- Closes the inner side of a dummy track on a show figure, and hides the steel frame bedded in it.
- Datum: the track block's inner face, at floor level, mid-length.
- The block is foam. The tips of its tread ribs lie on an outline 486 long and 260 high: flat foot, ends of radius 80, crown of radius 263.
- A steel floor lug, 44 wide and 5 thick, comes out along the floor at mid-length. Its anchor bolt stands 30 mm from the datum face and needs room for a socket spanner 24 across.
- Fixed for good once the frame is in.
- Load: shoes, mops and kicks; no structural load.
- Rain and wet floors.
- 40 a year.

The cover has to take kicks and stand in water, and it joins a foam block, so I use the same sort of material: closed-cell EVA foam of 150 kg/m³, sealed and painted black, and glued on.

It is a flat slab 10 mm thick, which leaves 8 mm to the spanner at the anchor. The outline follows the track but stays 1.5 mm inside the rib tips, so the ribs still show at the edge and the cover is clear of the floor.

At the bottom, a shallow opening, up to 6 mm above the floor, passes over the lug with 1 mm to spare. Its corners have a 12 mm radius, which a router cutter leaves without a second tool.

The outer edge is rounded by 8 mm. Everything is cut from one side in one set-up, and the piece is symmetrical, so it fits both tracks.

The model, in build123d:

```python
"""Track cover."""

import functools
import math
from build123d import *

FOOT_THICK = 5
LUG_W = 44
TRACK_HIGH, TRACK_CROWN_R, TRACK_END_R = 260, 263, 80
RIB_PROUD = 1.5
TRACK_COVER = 10


def outline(corners):
    """A polygon through (u, v) or (u, v, radius of that corner)."""
    if sum(a[0] * b[1] - a[1] * b[0] for a, b in zip(corners, [*corners[1:], corners[0]])) < 0:
        corners = corners[::-1]
    points, turns = [Vector(c[:2]) for c in corners], []
    for k, corner in enumerate(corners):
        here, radius = points[k], corner[2] if len(corner) > 2 else 0
        before, after = (points[k - 1] - here).normalized(), (points[(k + 1) % len(points)] - here).normalized()
        reach = radius / math.tan(math.radians(before.get_angle(after)) / 2)
        turns.append((here + before * reach, here + after * reach, -before))
    with BuildSketch(mode=Mode.PRIVATE) as shape:
        with BuildLine():
            for (start, end, way), following in zip(turns, [*turns[1:], turns[0]]):
                if (end - start).length > 1e-6:
                    TangentArc(start, end, tangent=way)
                Line(end, following[0])
        make_face()
    return shape.sketch


def both(half):
    """Corners of one side, then those of the other side on the way back."""
    return [*half, *[(-c[0], *c[1:]) for c in reversed(half)]]


def face_edges(part, axis, end=-1):
    return part.faces().sort_by(axis)[end].edges()


@functools.cache
def belt_outline(inset):
    """The track's side view, so far inside the tips of its ribs."""
    crown_z = TRACK_HIGH - TRACK_CROWN_R
    lean = math.asin((TRACK_END_R - crown_z) / (TRACK_CROWN_R - TRACK_END_R))
    foot = (TRACK_CROWN_R - TRACK_END_R) * math.cos(lean)
    u, v = (TRACK_CROWN_R - inset) * math.cos(lean), crown_z + (TRACK_CROWN_R - inset) * math.sin(lean)
    with BuildSketch(mode=Mode.PRIVATE) as belt:
        with BuildLine():
            Line((-foot, inset), (foot, inset))
            TangentArc((foot, inset), (u, v), tangent=(1, 0))
            ThreePointArc((u, v), (0, TRACK_HIGH - inset), (-u, v))
            TangentArc((-foot, inset), (-u, v), tangent=(-1, 0))
        make_face()
    return belt.sketch


with BuildPart() as cover:
    with BuildSketch():
        add(belt_outline(RIB_PROUD))
        add(outline(both([(LUG_W / 2 + 14, 0), (LUG_W / 2 + 3, FOOT_THICK + 1, 12)])), mode=Mode.SUBTRACT)  # over the floor lug
        fillet(vertices().group_by(Axis.Y)[0].filter_by(lambda v: abs(v.X) < LUG_W), 12)
    extrude(amount=TRACK_COVER)
    fillet(face_edges(cover, Axis.Z), 8)

result = cover.part
```
